Needed: a platform for the video transmitter on top of a quadcopter's body, 2,000 a year. Measure x from the centre plane and y aft, in mm.

- It spans two side plates with inner faces at x ±17.5. They are 1.5 thick, with slots 1.7 wide for tabs 7 long at y −27.5 and −6.
- Transmitter on top, in a metal case 25 wide and 38 long, its middle at y −10: four M2 screws at x ±9.5, y −26 and 6. The rear two go on into a bar below; the front two take nuts.
- Three thin wires rise from below into the transmitter's front, at x 0 ± 1.3, y −31.5.
- A radio receiver, 15 × 21, is taped underneath at y −10.5. Its reception must not suffer.
- Load: transmitter and antenna, 30 g, so 3 N in a 10 g landing.

Reception decides the material. A metal plate would screen the receiver below, while glass-cloth phenolic laminate lets radio through. The transmitter's metal case still covers the whole receiver from above, so the laminate alone doesn't secure reception: the receiver's aerial must be led out past the edge of the case. The plate is routed from 1.5 mm sheet.

As a beam across the 35 mm bay, the plate sees about 3 × 35 / 4 = 26 N mm. On the 44 mm left behind the front notch, that is 1.6 MPa.

Two tabs a side, 7 mm long, reach to the outer faces of the side plates. They hold the front in place, and the rear is clamped on the bar by the transmitter's own screws. Beside each tab a relief of 1.1 mm radius clears the inner corner, so the plate's edge can meet the side plate.

The plate runs from y −34 to 14.5. A notch 8 mm wide, open at the front edge and reaching back to y −29.5, lets the wires rise. As it is open, the lead needn't be threaded through a hole with its plug on. The four screw holes are 2.2 mm.

The part in build123d (millimetres):

```python
"""Roof."""

from build123d import *

M2_CLEAR = 2.2
PLATE_T = 1.5
BAY = 17.5  # half the room between the side plates
SIDE_X = BAY + PLATE_T
RELIEF_R = 1.1
ROOF_FROM = -34
ROOF_TO = 14.5
ROOF_TABS = (-27.5, -6)
ROOF_TAB = 7
LEAD_NOTCH_W, LEAD_NOTCH_TO = 8, -29.5  # open to the roof's front edge, for the transmitter's lead
VTX_Y = -10
VTX_HOLES = [(x, y) for x in (-9.5, 9.5) for y in (-16, 16)]


def both(*points):
    """Each point and its twin on the other side."""
    return [(side * p[0], *p[1:]) for p in points for side in (1, -1)]


def tabbed(start, end, tabs, tab):
    """A plate that spans the bay, with tabs for both side plates and a cutter relief beside each."""
    with BuildSketch() as sketch:
        with Locations((0, (start + end) / 2)):
            Rectangle(2 * BAY, end - start)
        with Locations(*[(0, y) for y in tabs]):
            Rectangle(2 * SIDE_X, tab)
        with Locations(*both(*[(BAY, y + way * (tab / 2 + RELIEF_R)) for y in tabs for way in (-1, 1)])):
            Circle(RELIEF_R, mode=Mode.SUBTRACT)
    return sketch.sketch


with BuildPart() as part:
    extrude(tabbed(ROOF_FROM, ROOF_TO, ROOF_TABS, ROOF_TAB), PLATE_T)
    with Locations(*[(x, VTX_Y + y) for x, y in VTX_HOLES]):
        Hole(M2_CLEAR / 2)
    with BuildSketch():
        with Locations((0, LEAD_NOTCH_TO)):
            RectangleRounded(LEAD_NOTCH_W, 10, 2, align=(Align.CENTER, Align.MAX))
    extrude(amount=PLATE_T, mode=Mode.SUBTRACT)

result = part.part
```
